Three joints of a small robot arm each hold a standard servo in this bracket, 4,500 a year. Datum: the servo's shaft axis and the seat under its ears.
- Servo: case 40.7 x 19.9 mm, reaching 26.8 mm below the seat. Its middle is 10 mm along from the shaft. Ear holes for M4 on 48.5 x 10 mm.
- In line with the shaft, on the far side, an M3 clinch standoff (4.2 mm across, 3 mm long) carries a bearing in two of the joints. The bearing's inner ring rests on the standoff's end, 33.5 mm from the seat. The third joint, at the arm's base, has no standoff: its bracket is bolted flat to a deck by the face below the case.
- Two mounting faces, each with four M3 on a 14 mm circle centred 20 mm along the case from the shaft. One is parallel to the seat, 32.5 mm below it. The other lies beside the case, 14.5 mm from the shaft axis, with its circle 11 mm below the seat. In one joint this face sits on another servo's disc horn, whose centre screw, with a head 5.6 mm across, goes in through the middle of the circle.
- Screw heads 2.4 mm high lie under the case on both faces.
- Worst load: 0.72 N m tilting the servo, from any side, reversing in daily use.

Two mounting faces at right angles and a seat opposite one of them make a bent piece: a web beside the servo, a flange below it, and two tabs for the ears. It's 2 mm sheet, laser-cut and bent, with the holes close to the bends drilled afterwards and the standoff's seat reamed. The two joints with a bearing have it in 5052, the one at the arm's base in stainless 304.

The tabs leave 41.2 mm for the 40.7 mm case. Beside the case, 14.5 - 9.95 - 2 = 2.55 mm remains for the 2.4 mm heads. The standoff stands 1 mm proud of the flange, which puts its end at 33.5 mm.

The tabs are the weak place. Each root is 8.4 x 2 mm and takes half the moment: 360 / 5.6 = 64 MPa, before any notch effect. Beside the lower ear hole only 8.4 - 4.3 = 4.1 mm is left, and the ear's two screws can bring the same moment there: 360 / 2.73 = 132 MPa. 5052-H32 stands about 117 MPa in long reversed bending, so in 5052 this place would be 13% over, even before the hole's notch effect. That's why the bracket at the arm's base, which bears this load, is stainless 304, which stands about 240 MPa. The hole's notch effect, about 1.6 in a bent plate, brings 132 x 1.6 = 211 MPa, which is still below that. The other two, whose bearings share the tilt, stay 5052. The stainless bracket has the same shape and weighs about 40 g instead of 13, at the base, where no servo has to lift it. It can't be anodised and stays bright, which also tells it from the others at assembly. As the load reverses, a sharp slit beside the bend would start a crack, so the relief there is round, 2 mm in radius. The web's own set of ear holes has its centres 9 mm or more from the tab's face.

The model, in CadQuery:

```python
"""Cradle. Web on z = 0, the flange's back on y = 0, the two servo tabs at y = CRADLE_W.
The seat under the servo's ears is the plane y = CRADLE_W; the shaft's axis runs along y at x = SHAFT_OFFSET, z = SERVO_MID."""

import math

import cadquery as cq

SHEET = 2                    # 5052-H32; stainless 304 for the bracket at the arm's base
BEND_R = 2                   # least inside radius of 5052-H32
HUB_HOLE = 8                 # clears the horn's centre screw
HOLE_CIRCLE = 14             # standard disc horn
M3_HOLE = 3.2
M4_HOLE = 4.3
SERVO_L = 40.7
SHAFT_OFFSET = 10            # shaft from the middle of the case
EAR_PITCH_X, EAR_PITCH_Y = 48.5, 10
CRADLE_L, CRADLE_W, CRADLE_H = 58, 32.5, 25.5
FLANGE_L, TAB_GAP, WING_FROM = 40, SERVO_L + 0.5, 9
SERVO_MID = 14.5             # servo's middle plane above the web's back
WEB_GROUP, THIRD_GROUP = 21.5, 11.5  # from the flange's back
WING_HOLES = (13.5, 23.5)    # clear of the tabs' roots, which carry the arm's tilting moment at the base
BEND_RELIEF_R = 2            # round relief beside each tab's root
CORNER_R = 2
STANDOFF_D = 4.2
ON_X_AXIS = (True, False, False)
STANDOFF_HOLE = (SHAFT_OFFSET, 0, SERVO_MID)     # in the cradle's flange, in line with the servo's shaft


def u_channel(length, width, height):
    """Sheet bent to a U that stands on the x axis."""
    inside = (
        cq.Workplane("XY", origin=(0, SHEET, SHEET))
        .box(length, width - 2 * SHEET, height, centered=ON_X_AXIS)
        .edges("|X and <Z").fillet(BEND_R)
    )
    return (
        cq.Workplane("XY")
        .box(length, width, height, centered=ON_X_AXIS)
        .edges("|X and <Z").fillet(BEND_R + SHEET)
        .cut(inside)
    )


def hole_groups(plane, centres, depth, hub=HUB_HOLE, turn=0):
    """The system's hole group: four screw holes round a hub hole."""
    angles = [math.radians(turn + 90 * i) for i in range(4)]
    screws = [
        (x + HOLE_CIRCLE / 2 * math.cos(a), y + HOLE_CIRCLE / 2 * math.sin(a))
        for x, y in centres
        for a in angles
    ]
    return (
        cq.Workplane(plane)
        .pushPoints(centres).circle(hub / 2)
        .pushPoints(screws).circle(M3_HOLE / 2)
        .extrude(depth)
    )


bend_starts = CRADLE_W - SHEET - BEND_R
shafts = (-SHAFT_OFFSET, SHAFT_OFFSET)

flange = cq.Workplane("XY").box(FLANGE_L, CRADLE_W, CRADLE_H, centered=ON_X_AXIS)
gap = cq.Workplane("XY", origin=(0, bend_starts, 0)).box(TAB_GAP, CRADLE_W, CRADLE_H, centered=ON_X_AXIS)
bend_reliefs = (
    cq.Workplane("XY")
    .pushPoints([(i * (TAB_GAP / 2 - BEND_RELIEF_R), bend_starts) for i in (-1, 1)])
    .circle(BEND_RELIEF_R)
    .extrude(CRADLE_H)
)
plan = (
    cq.Workplane("XY", origin=(0, WING_FROM, 0))
    .box(CRADLE_L, CRADLE_W, CRADLE_H, centered=ON_X_AXIS)
    .edges("|Z").fillet(CORNER_R)
    .union(flange)
    .cut(gap)
    .cut(bend_reliefs)
)

# the web runs on between the tabs
tongue = (
    cq.Workplane("XY", origin=(0, bend_starts, 0))
    .box(TAB_GAP - 4 * BEND_RELIEF_R, 2 * (SHEET + BEND_R), SHEET, centered=(True, True, False))
    .edges("|Z").fillet(CORNER_R)
)

wing_holes = (
    cq.Workplane("XY")
    .pushPoints([(i * EAR_PITCH_X / 2, y) for i in (-1, 1) for y in WING_HOLES])
    .circle(M4_HOLE / 2)
    .extrude(SHEET)
)
standoff_hole = cq.Workplane("XZ", origin=STANDOFF_HOLE).circle(STANDOFF_D / 2).extrude(-SHEET)

# standard servo ears
ear_holes = (
    cq.Workplane("XZ", origin=(0, CRADLE_W, SERVO_MID))
    .rarray(EAR_PITCH_X, EAR_PITCH_Y, 2, 2)
    .circle(M4_HOLE / 2)
    .extrude(SHEET)
)

result = (
    u_channel(CRADLE_L, CRADLE_W, CRADLE_H)
    .intersect(plan)
    .edges("|Y and >Z").fillet(CORNER_R)
    .union(tongue)
    .cut(hole_groups("XY", [(x, WEB_GROUP) for x in shafts], SHEET))
    .cut(hole_groups("XY", [(0, THIRD_GROUP)], SHEET, turn=45))
    .cut(wing_holes)
    .cut(hole_groups("XZ", [(x, SERVO_MID) for x in shafts], -SHEET, hub=M3_HOLE))
    .cut(standoff_hole)
    .cut(ear_holes)
)
```
